This is the turning member of a disposable stopcock: two fingers turn it a quarter turn to open or shut a 2.6 mm passage for water or saline at 3.1 bar, and it must survive 200 N·mm. It sits in a stiff, clear plastic barrel whose bore, measured from the port axis, is 7.5 mm there, widens 0.6° a side upward, seals from 4.3 mm below to 3.4 above, and opens to a 7.9 mm mouth at a flat rim 6.5 above; a 7.0 mm lip lies between 4.8 and 5.4 below, with open room under it down to 6.5. A collar reaching 5.6 mm from the port axis spins beneath the fingers' grip, the grip may span 28 mm, and the yearly need is 2,000,000.

Sealing without a gasket calls for a material softer than the barrel, so stem and handle are one HDPE moulding. The oiled stem follows the bore's taper, 0.06 mm oversize. It is cored from both ends round a 4.3 mm tube that carries the cross-hole, leaving about 1.2 mm of wall, thin enough to limit sinking at the seal.

The handle rests on the rim, 0.9 mm clear of the collar. Its wings span 24.5 mm and are cored from below to 1 mm side walls. At 200 N·mm each finger pushes 10 N at 9.9 mm, about 6 MPa in the wing. The cross-hole runs along the wings, and raised arrows show it.

The 6.8 mm foot is a thin tube with a 7.4 mm bead. At nominal size the bead just passes the 7.41 mm end of the sealing bore, squeezes 5.4% through the lip and springs out below it. The mould parts under the wings, so no seam crosses the seal. Besides the cross-hole's pin it needs two slides, round the foot and the stem's rounded lower edge: the bead's square top stands 0.3 mm a side proud of the foot and would catch in a one-piece cavity.

The model, in CadQuery:

```python
"""Plug."""

from math import radians, sqrt, tan
import cadquery as cq

DRAFT, BORE_DRAFT = 1, 0.6
BORE_SLOPE = tan(radians(BORE_DRAFT))
RIM_EDGE = 0.25
PLAY, END_PLAY = 0.2, 0.25
LUMEN_D = 2.6
MOUTH_EDGE = 0.15
BARREL_END_Z = 6.5  # above and below the ports
BORE_D = 7.5
SEAL_END_Z = 3.4
LIP_D = 7
LIP_BOTTOM = -5.4
HUB_D, SPAN, WING_WIDTH, WING_BLEND, WING_EDGE = 8.1, 24.5, 3.1, 4, 0.4
WING_Z, HANDLE_TOP = BARREL_END_Z, 11.7  # the handle seats on the barrel's rim
POCKET_X, POCKET_LENGTH, POCKET_WIDTH, POCKET_DEPTH = 7.6, 7.2, 1.1, 3.9
RECESS_D, RECESS_FLOOR_D = 5.7, 5.1
ARROW_TAIL, ARROW_NECK, ARROW_TIP, ARROW_SHAFT, ARROW_HEAD = 4.2, 8.2, 10.7, 1.2, 2.1
ARROW_HEIGHT, ARROW_DRAFT = 0.3, 10
GRIP_X, GRIP_R = (8.7, 9.9), 0.25
SQUEEZE = 0.06  # the oiled stem's oversize seals and holds the setting
WEB_Z, CROSS_TUBE_D, HOLLOW_D = 0.6, 4.3, 5.1  # the stem is cored from both ends, round the cross-hole's tube
FOOT_D, BEAD_D, BEAD_LAND, BEAD_Z = LIP_D - PLAY, 7.4, 0.3, LIP_BOTTOM - END_PLAY


def bore_r(z):
    return BORE_D / 2 + z * BORE_SLOPE


def stem_hollows():
    """The hub's recess and the foot's hollow; they straddle the cross-hole's tube, so that the sealing wall is even."""
    hollows = (
        cq.Workplane("XZ")
        .polyline([(0, WEB_Z), (RECESS_FLOOR_D / 2, WEB_Z), (RECESS_D / 2, HANDLE_TOP), (0, HANDLE_TOP)])
        .close()
        .polyline([(0, -BARREL_END_Z), (HOLLOW_D / 2, -BARREL_END_Z),
                   (HOLLOW_D / 2 - (BARREL_END_Z - WEB_Z) * BORE_SLOPE, -WEB_Z), (0, -WEB_Z)])
        .close()
        .revolve(360, (0, 0, 0), (0, 1, 0))
    )
    cross_tube = cq.Workplane("YZ").circle(CROSS_TUBE_D / 2).extrude(HUB_D / 2, both=True)
    return hollows.cut(cross_tube)


foot_r, height = FOOT_D / 2, HANDLE_TOP - WING_Z

# Hub and wings
hub_r, wing_y = HUB_D / 2, WING_WIDTH / 2
tip_x = SPAN / 2 - wing_y
blend_y = wing_y + WING_BLEND
blend_x = sqrt((hub_r + WING_BLEND) ** 2 - blend_y**2)  # the blend's centre
hub_x, hub_y = (c * hub_r / (hub_r + WING_BLEND) for c in (blend_x, blend_y))  # where the blend meets the hub
plug = (
    cq.Workplane("XY", origin=(0, 0, WING_Z))
    .moveTo(blend_x, -wing_y)
    .lineTo(tip_x, -wing_y)
    .threePointArc((SPAN / 2, 0), (tip_x, wing_y))
    .lineTo(blend_x, wing_y)
    .radiusArc((hub_x, hub_y), WING_BLEND)
    .threePointArc((0, hub_r), (-hub_x, hub_y))
    .radiusArc((-blend_x, wing_y), WING_BLEND)
    .lineTo(-tip_x, wing_y)
    .threePointArc((-SPAN / 2, 0), (-tip_x, -wing_y))
    .lineTo(-blend_x, -wing_y)
    .radiusArc((-hub_x, -hub_y), WING_BLEND)
    .threePointArc((0, -hub_r), (hub_x, -hub_y))
    .radiusArc((blend_x, -wing_y), WING_BLEND)
    .close()
    .extrude(height, taper=DRAFT)
    .faces(">Z")
    .edges()
    .fillet(WING_EDGE)
)

# Grip ribs on both sides of each wing
grip_height = height - WING_EDGE
for x in GRIP_X:
    ribs = (
        cq.Workplane("XY", origin=(0, 0, WING_Z))
        .rarray(2 * x, WING_WIDTH, 2, 2)
        .circle(GRIP_R)
        .extrude(grip_height, taper=DRAFT)
    )
    plug = plug.union(ribs)

# Raised flow arrows
arrow = (
    cq.Workplane("XY", origin=(0, 0, HANDLE_TOP))
    .polyline([(ARROW_TAIL, -ARROW_SHAFT / 2), (ARROW_NECK, -ARROW_SHAFT / 2), (ARROW_NECK, -ARROW_HEAD / 2), (ARROW_TIP, 0),
               (ARROW_NECK, ARROW_HEAD / 2), (ARROW_NECK, ARROW_SHAFT / 2), (ARROW_TAIL, ARROW_SHAFT / 2)])
    .close()
    .extrude(ARROW_HEIGHT, taper=ARROW_DRAFT)
)
plug = plug.union(arrow).union(arrow.rotate((0, 0, 0), (0, 0, 1), 180))

# Sealing stem, and the round foot whose bead snaps under the barrel's lip
stem = (
    cq.Workplane("XZ")
    .polyline([(0, -BARREL_END_Z), (foot_r, -BARREL_END_Z), (BEAD_D / 2, BEAD_Z - BEAD_LAND), (BEAD_D / 2, BEAD_Z), (foot_r, BEAD_Z),
               (foot_r, -SEAL_END_Z), (bore_r(-SEAL_END_Z) + SQUEEZE / 2, -SEAL_END_Z),
               (bore_r(WING_Z) + SQUEEZE / 2, WING_Z), (0, WING_Z)])
    .close()
    .revolve(360, (0, 0, 0), (0, 1, 0))
    .edges("%CIRCLE")
    .edges(cq.selectors.RadiusNthSelector(-2))
    .fillet(MOUTH_EDGE)
)
plug = (
    plug.union(stem)
    .cut(stem_hollows())
    .edges(cq.selectors.NearestToPointSelector((0, 0, HANDLE_TOP)))
    .fillet(RIM_EDGE)
)

# The wings are cored from below
pockets = (
    cq.Workplane("XY", origin=(0, 0, WING_Z))
    .pushPoints([(-POCKET_X, 0), (POCKET_X, 0)])
    .slot2D(POCKET_LENGTH, POCKET_WIDTH)
    .extrude(POCKET_DEPTH, taper=DRAFT)
)
plug = plug.cut(pockets)

# Cross-hole along the wings
plug = plug.cut(cq.Workplane("YZ").circle(LUMEN_D / 2).extrude(HUB_D / 2, both=True))

result = plug
```
